- Holds a centrifuge's lid shut by its striker until a solenoid or an emergency cord releases it.
- Datum: pivot axis, x sideways, y up, catch at rest; mm. Pivot journal: 4.92.
- Striker: a plate from x -1 to 1 that descends with the lid. Shut, its tip is at y 23, and its eye, 12 wide, is open from y 27 to 35.5.
- Solenoid: 3 mm link pin at (26,1.8), pulls 3.6 down; a spring returns it with 1.4 N.
- Cord: 1.2 thick, pulls straight down at x 42.
- A fixed frame's underside lies at y 32.8.
- The solenoid's plunger weighs 26 g. A 22 g counterweight with a 5.04 press seat goes at (-34,-6).
- The lid must latch by being pushed shut.
- A tug on the lid pulls the striker up with 125 N.
- Damp, wiped surroundings. One per machine, 4,000 a year.

Everything happens in one plane, so a flat lever laser-cut from 2 mm stainless steel 304 will do, tumbled smooth where the striker rubs. The holes for pivot and counterweight need more than the laser, which strays by about 0.1: the weight grips by only 0.04, and the journal has 0.08 of play. Both are cut at 4.8 and reamed to 5 H7 after tumbling.

The nose reaches through the eye straight above the pivot, so a tug has almost no lever to turn it. It engages 2.6 from the striker's near face. Its underside is at y 27.2, leaving 0.2 over the bar so that it swings in freely. A slope of about 48 degrees on top lets the descending striker push it aside.

The solenoid's 3.6 at an arm of 26 turns the lever 8 degrees. That moves the nose 3.8 and clears the striker by about 1.2. The nose is 5 deep at its root, 3 from the load: 125 x 3 / (2 x 5² / 6) = 45 MPa.

A horn behind the nose stops under the frame at y 32.8. One arm carries the link and cord holes, both 3.4. The tail carries the counterweight, so a vertical jolt on the plunger is nearly balanced.

The model, in FreeCAD:

```python
"""Catch. The nose holds the striker straight above the pivot; the horn behind it stops under the frame. Nose and pivot are greased."""

import FreeCAD as App
import Part
from FreeCAD import Vector
from math import radians, sin, tan

SHEET = 2
DECK_Z = 156
NOSE_Z = 143
LOCK_BOSS_Z = DECK_Z - 5.2
NOSE_PLAY = 0.2  # over the striker's bar with the lid pressed home, so that the nose swings in freely
PIVOT_Z = 116
CATCH_ARM = 26
CATCH_SWING = 8
CORD_ARM = 42
CORD_RISE = 5
FRAME_BEND = LOCK_BOSS_Z - 2 * SHEET - PIVOT_Z
PIVOT_D = 5
WEIGHT_AT = (-34, -6)
STROKE = 2 * CATCH_ARM * tan(radians(CATCH_SWING / 2))


def contour(*corners):
    """A flat outline from corners (x, y) or (x, y, radius)."""
    points = [Vector(c[0], c[1], 0) for c in corners]
    edges, ends = [], []
    for i, c in enumerate(corners):
        p = points[i]
        if len(c) == 2:
            ends.append((p, p, None))
            continue
        radius = c[2]
        back = (points[i - 1] - p).normalize()
        ahead = (points[(i + 1) % len(points)] - p).normalize()
        half = back.getAngle(ahead) / 2
        length = radius / tan(half)
        middle = p + (back + ahead).normalize() * (radius / sin(half) - radius)
        start, end = p + back * length, p + ahead * length
        ends.append((start, end, Part.Arc(start, middle, end).toShape()))
    for i, (start, end, arc) in enumerate(ends):
        if arc:
            edges.append(arc)
        edges.append(Part.LineSegment(end, ends[(i + 1) % len(ends)][0]).toShape())
    return Part.Face(Part.Wire(edges))


nose, horn, link, (x, y) = NOSE_Z + NOSE_PLAY - PIVOT_Z, FRAME_BEND + SHEET, STROKE / 2, WEIGHT_AT
outline = contour((x - 5.5, y - 5.5, 4), (0, -6, 20), (7, -6, 3), (12, CORD_RISE - 4, 2), (CORD_ARM + 4, CORD_RISE - 4, 3), (CORD_ARM + 4, CORD_RISE + 4, 3),
                  (13, CORD_RISE + 4, 1.5), (13, horn), (2.3, nose + 5), (-1.6, nose + 0.6), (-1.6, nose), (3, nose, 1), (3, 14, 4),
                  (-12, -1, 4), (x - 5.5, y + 5.5, 4))
catch = outline.extrude(Vector(0, 0, SHEET))
catch = catch.fuse(Part.makeCylinder(3.4, SHEET, Vector(CATCH_ARM, link, 0))).removeSplitter()
for px, py in ((0, 0), WEIGHT_AT):
    catch = catch.cut(Part.makeCylinder(PIVOT_D / 2, SHEET, Vector(px, py, 0)))
for px, py in ((CATCH_ARM, link), (CORD_ARM, CORD_RISE)):
    catch = catch.cut(Part.makeCylinder(1.7, SHEET, Vector(px, py, 0)))

result = catch
Part.show(result)
```
